- Sheds a lidar's heat into the air beneath a drone: about 3.3 W each. One on either side, 240 a year.
- Datum: midway between its two screws, on the underside of the body's metal floor; x outward, y forward, z down; mm.
- Two M3 screws from below at y ±5, into a post above the floor that brings the heat.
- The battery's cradle stands close by: behind y -8.5 it fills everything inboard of x 6.9.
- A cage rod passes under the front end: keep within z 44.
- The propeller's tip circle begins at x 17, above floor level, and blows down.
- Air up to +55 °C, with spray and rock dust.

The fin needs area close to the downwash but has little floor to stand on. So it is an L: a small foot under the post, and a broad blade that hangs from the foot's outer edge.

The foot is 16 mm wide, which ends it just ahead of the cradle. The blade's inner face stands at x 8, so it can run back past the cradle with about 1 mm to spare on the tighter side.

The blade is 48 x 36 mm. Its two faces give 34 cm²; at 50 W/m²K, 3.3 W raises it by about 19 K. The blade stands 7 mm short of the propeller's tip circle, where the air speed is uncertain, so this needs a test. Its lower edge is at z 42, clear of the rod, and its corners are rounded to 6 mm.

It is 2 mm aluminium sheet, laser cut with one bend of 2 mm inside radius. The shape is symmetric fore and aft, so one piece fits both sides.

The part in CadQuery (millimetres):

```python
"""Lidar fin. x = 0 is the foot's inner edge, 4.5 inboard of the datum between the screws; z runs down on the drone, so that "up" here is down there."""

import cadquery as cq

SIDES = (1, -1)  # the two ways along y, for the screws
M3_CLEAR = 3.4
PLATE_T = 2
PIER_AT = (37, 81.5)
PIER_PITCH = 10
COOLING_FIN, COOLING_FIN_X, COOLING_FOOT, FIN_BEND_R = (48, 36), 47, (14.5, 16), 2


def pegs(points, d, z0, z1):
    """Upright bosses or holes in the part that is being built."""
    return cq.Workplane("XY", origin=(0, 0, z0)).pushPoints(points).circle(d / 2).extrude(z1 - z0)


def bent_foot(length, thickness, radius, rise, width):
    """A strip that lies on z = 0 from x = 0 and is bent up at its far end."""
    outer = radius + thickness
    return (
        cq.Workplane("XZ")
        .lineTo(length - outer, 0)
        .tangentArcPoint((outer, outer))
        .lineTo(length, rise)
        .lineTo(length - thickness, rise)
        .lineTo(length - thickness, outer)
        .tangentArcPoint((-radius, -radius))
        .lineTo(0, thickness)
        .close()
        .extrude(width / 2, both=True)
    )


FIN_SCREWS, FIN_SHOULDER = [(PIER_AT[0] - COOLING_FIN_X + COOLING_FOOT[0], way * PIER_PITCH / 2) for way in SIDES], PLATE_T + FIN_BEND_R + 2

plate = (
    cq.Workplane("YZ", origin=(COOLING_FOOT[0] - PLATE_T, 0, FIN_SHOULDER + COOLING_FIN[1] / 2))
    .rect(*COOLING_FIN)
    .extrude(PLATE_T)
    .edges("|X")
    .fillet(6)
)

fin = (
    bent_foot(COOLING_FOOT[0], PLATE_T, FIN_BEND_R, FIN_SHOULDER, COOLING_FOOT[1])
    .union(plate)
    .cut(pegs(FIN_SCREWS, M3_CLEAR, 0, PLATE_T))
)

result = fin
```
